In this pool cleaner a rubber tube snaps shut and open in the water's way. The pipe that follows it has two jobs: carry the water on, and leave a passage outside itself through which the hose's suction reaches the room round the tube and pulls it open.

Measure toward the hose from the open end of the cup that houses the tube. The tube's outlet has a 28.2 mm bore from −12 to −1, backed by a stiff ring. The cup's end is 45.8 mm inside and 50 mm outside. The outer pipe screws on and stops 3 mm from it. From there its bore runs from 38.2 mm down to 35.9 mm at 100 mm.

Pebbles of 6 mm and leaves pass. The pressure swings by 0.3 bar several times a second. The owner takes it apart by hand to change the tube. 40,000 a year, in chlorinated water.

Both passages compete for the same 36 to 38 mm. I give the inner one a bore of 25 mm at its narrowest, and hold the wall to about 1.5 to 2 mm. Outside, at 29.1 mm diameter, a ring-shaped gap of some 345 mm² is left at the pipe's far end.

The pipe is polypropylene, 112 mm long. Two cores meet in the middle, so the bore widens toward both ends, and side halves form the outside.

Its first 11 mm push into the rubber. The tip is 28.2 mm across, to start easily, and swells to 29.1 mm, so the rubber, squeezed by 0.45 mm against its stiff ring, grips and seals without a clip.

Four fins hold it in place. Each has a foot 3 mm thick that reaches to 24.8 mm radius, onto the cup's end, where the outer pipe clamps it. Behind the foot the fin steps down to 19 mm radius and centres the pipe in the outer one. Between the fins the passage stays open.

CAD program (OpenSCAD, mm):

```openscad
// Inner pipe. Its z runs toward the hose from the tip in the rubber, so the cup's end lies at z = 12.

$fn = 96;

CUP_S = 47;
CUP_L = 95;
CUP_THREAD = 52;
INNER_S = 130;
INNER_L = 112;
INNER_R = 14.5;
FIN_R = 24.8;
FIN_T = 3;
PIPE_R = 22;

seat = CUP_S + CUP_L - INNER_S;

module fin() {
    intersection() {
        rotate([90, 0, 0])
            linear_extrude(height = 3, center = true)
                polygon([
                    [INNER_R - 0.5, seat],
                    [FIN_R, seat],
                    [FIN_R, seat + FIN_T],
                    [PIPE_R - 3, seat + FIN_T],
                    [PIPE_R - 3.2, seat + 14],
                    [INNER_R - 0.5, seat + 24]
                ]);
        linear_extrude(height = INNER_L)
            polygon([
                [0, -1.3],
                [CUP_THREAD / 2, -0.9],
                [CUP_THREAD / 2, 0.9],
                [0, 1.3]
            ]);
    }
}

module pipe() {
    rotate_extrude()
        polygon([
            [INNER_R - 1.4, 0],
            [INNER_R - 0.4, 0],
            [INNER_R + 0.05, 1.5],
            [INNER_R + 0.05, INNER_L],
            [INNER_R - 1.4, INNER_L],
            [INNER_R - 2, INNER_L / 2]
        ]);
}

union() {
    pipe();
    // fins that the cup and the outer pipe clamp between them
    for (a = [0 : 90 : 270])
        rotate([0, 0, a]) fin();
}
```
